The moving half of a microscope's focus guide carries the stage in front and a toothed rack behind. Heights are in mm from the lower bracket screw, with the stage at its lowest; depths run forward from the groove's floor.
- Groove: aluminium, 60° dovetail, 6 deep, from −18.5 to 79.5. Beside a brass gib, which runs from 3.5 to 59.5, it leaves 24 at the floor.
- Stage bracket: flat back, two M4 screws from the front at 0 and 34; it must clear the guide's face.
- Rack: flat against the back, with M3 threads at 14 and 26.
- Stop: the 2.3 mm end of a screw at 76.75, depth 2.5, must end the rise after 20.75.
- Forced focus pushes up with 111 N, 12.4 behind the back, against that stop.
- A 10 N hand on the stage, 163 in front, must not make it rock.
- Wiped with 70% ethanol. Yearly need: 2,000.

Length is what resists tilt. The rack's teeth hold the slide 12.4 mm behind its back, so the hand gives 10 × (163 + 12.4) = 1,750 N mm. The slide is 70 mm long, but at either end of its travel only about 52.5 mm of it lies along the gib. With the pressure centred about 35 mm apart, that is 50 N near each end. Forcing the focus gives almost the same: 111 × 14.9 = 1,650 N mm.

The top end is 56 mm above the lower bracket screw, which is the stop's height less the travel. The stop screw presses there with 111 N on 4.2 mm², or 26 MPa, which brass bears.

The slide is 7 mm thick in a 6 mm groove, so the bracket clears the guide by 1 mm. Its rear edges are cut flat for 0.5 mm and stay out of the groove's corners.

I mill it from C360. Chrome plating gives it a hard sliding face and keeps it from rubbing brass on brass at the gib.

The M4 threads use the full thickness. The rack's screws are countersunk from the front, so their heads stay clear of the bracket.

The part in build123d (millimetres):

```python
"""Focus slide. z is up and x forward; the lower bracket screw is at z = 90, the groove's floor at x = -81."""

import math
from collections import namedtuple
from build123d import *

X, Y, Z = Vector(1, 0, 0), Vector(0, 1, 0), Vector(0, 0, 1)
CUT = Mode.SUBTRACT
PITCH = {2: 0.4, 2.5: 0.45, 3: 0.5, 4: 0.7, 5: 0.8}
Bore = namedtuple("Bore", "at along d depth tap tap_depth sink ream flat", defaults=(0, 0, 0, 0, False))


def tan(degrees):
    return math.tan(math.radians(degrees))


def at(point, z=Z, x=None):
    return Plane(origin=point, x_dir=x, z_dir=z).location


def tapped(point, along, m, depth):
    return Bore(Vector(point), along, round(m - PITCH[m], 2), depth + 3 * PITCH[m], m, depth)


def clear(point, along, m, depth, sunk=False):
    return Bore(Vector(point), along, m + 0.4, depth, sink=round(2.24 * m + 0.1, 1) * sunk)


SLIDE_BACK = -81
SLIDE_FACE = -74
SLIDE_W = 24
SLIDE_Z = (76, 146)
BRACKET_BOLTS = (90, 124)
RACK_HOLES = [tapped((SLIDE_BACK, 0, z), -X, 3, 6) for z in (104, 116)]
SLIDE_HOLES = [*[clear((SLIDE_FACE, 0, h.at.Z), -X, 3, 8, True) for h in RACK_HOLES], *[tapped((SLIDE_FACE, 0, z), -X, 4, 8.5) for z in BRACKET_BOLTS]]


def turned(z, outside, bore=(), edge=0.3):
    """A round piece from z upward. A step is (diameter, up to z), a cone (diameter, diameter, up to z). Square corners are broken."""
    def corners(steps):
        lows = [z, *(step[-1] for step in steps)]
        return [Vector(d / 2, h) for low, step in zip(lows, steps) for d, h in ((step[0], low), (step[-2], step[-1]))]

    top, inside = outside[-1][-1], corners(bore or [(0, outside[-1][-1])])
    ring = corners(outside) + inside[::-1]
    ring = [p for p, q in zip(ring, ring[1:] + ring[:1]) if p != q]
    points = []
    for before, p, after in zip(ring[-1:] + ring, ring, ring[1:] + ring[:1]):
        a, b = p - before, after - p
        square = edge and p.X and (p.Y in (z, top) or p not in inside) and a.normalized().cross(b.normalized()).Z > 0.999 and min(a.length, b.length) > 2.5 * edge
        points += [p - a.normalized() * edge, p + b.normalized() * edge] if square else [p]
    with BuildPart() as piece:
        with BuildSketch(Plane.XZ):
            Polygon(*points, align=None)
        revolve(axis=Axis.Z)
    return piece.part


def drill(holes):
    for h in holes:
        d = h.ream or h.d
        wide = h.tap or d
        steps = [(h.sink, wide, (h.sink - wide) / 2)] * bool(h.sink) + [(h.tap, h.tap_depth)] * bool(h.tap)
        add(at(h.at, h.along) * turned(-0.5, [(h.sink or wide, 0), *steps, (d, h.depth), (d, 0, h.depth + 0.3 * d * (not h.flat))], edge=0), mode=CUT)


def dovetail(place, wide, high, length, land=0.5):
    """A 60 degree dovetail along the place's z, on its wide face, narrowing along its y."""
    half = [(wide / 2 - land * tan(30), 0), (wide / 2 - land * tan(30), land)] if land else [(wide / 2, 0)]
    half.append((wide / 2 - high * tan(30), high))
    with BuildPart() as piece:
        with BuildSketch(Plane(place)):
            Polygon(*half, *[(-u, v) for u, v in half[::-1]], align=None)
        extrude(amount=length)
    return piece.part


blank = dovetail(at((SLIDE_BACK, 0, SLIDE_Z[0]), Z, -Y), SLIDE_W, SLIDE_FACE - SLIDE_BACK, SLIDE_Z[1] - SLIDE_Z[0])
holes = SLIDE_HOLES

with BuildPart() as piece:
    add(blank)
    drill(holes)

result = piece.part
```
